- Holds one end of a thin steel sealing strip on a linear module, so that the passing carriage can't drag it along.
- The strip is 50 mm wide and 0.15 mm thick, and lies on a flat metal seat.
- Two M3 threads in the seat, 30 mm apart, 5 mm in from the strip's end.
- With its buffer squeezed, the carriage cover comes to 13.5 mm from the strip's end, and low enough to hit anything there.
- Dust and adhesive drips; the clamp is in plain view and is taken off to change the strip.
- 1,200 a year.

A flat bar across the whole strip is enough: 50 × 12 × 1 mm. Full width keeps the strip's corners from lifting. At 12 mm long it stays 1.5 mm clear of the carriage at its worst.

I choose 304 stainless because drips get wiped off it and it needs no coating. It is laser cut from 1 mm sheet and tumbled, which takes the burr off the edge that presses on the thin strip. The outline is so simple that a punch could make it, but laser cutting needs no tool and the corners come out round at 1.5 mm in the same cut.

Two 3.4 mm holes take the M3 screws, 5 mm from the outer edge. The other 7 mm reach inward over the strip, toward the carriage's pull.

The part in CadQuery (millimetres):

```python
"""Strip clamp."""

import cadquery as cq

CLEAR = {3: 3.4}
STRIP_W = 50
CLAMP_L, CLAMP_T, CLAMP_R, CLAMP_SCREW_X, CLAMP_SCREW_Y = 12, 1, 1.5, 15, 5

result = (
    cq.Workplane("XY")
    .box(STRIP_W, CLAMP_L, CLAMP_T, centered=(True, False, False))
    .edges("|Z")
    .fillet(CLAMP_R)
    .cut(
        cq.Workplane("XY")
        .pushPoints([(x, CLAMP_SCREW_Y) for x in (-CLAMP_SCREW_X, CLAMP_SCREW_X)])
        .circle(CLEAR[3] / 2)
        .extrude(CLAMP_T)
    )
)
```
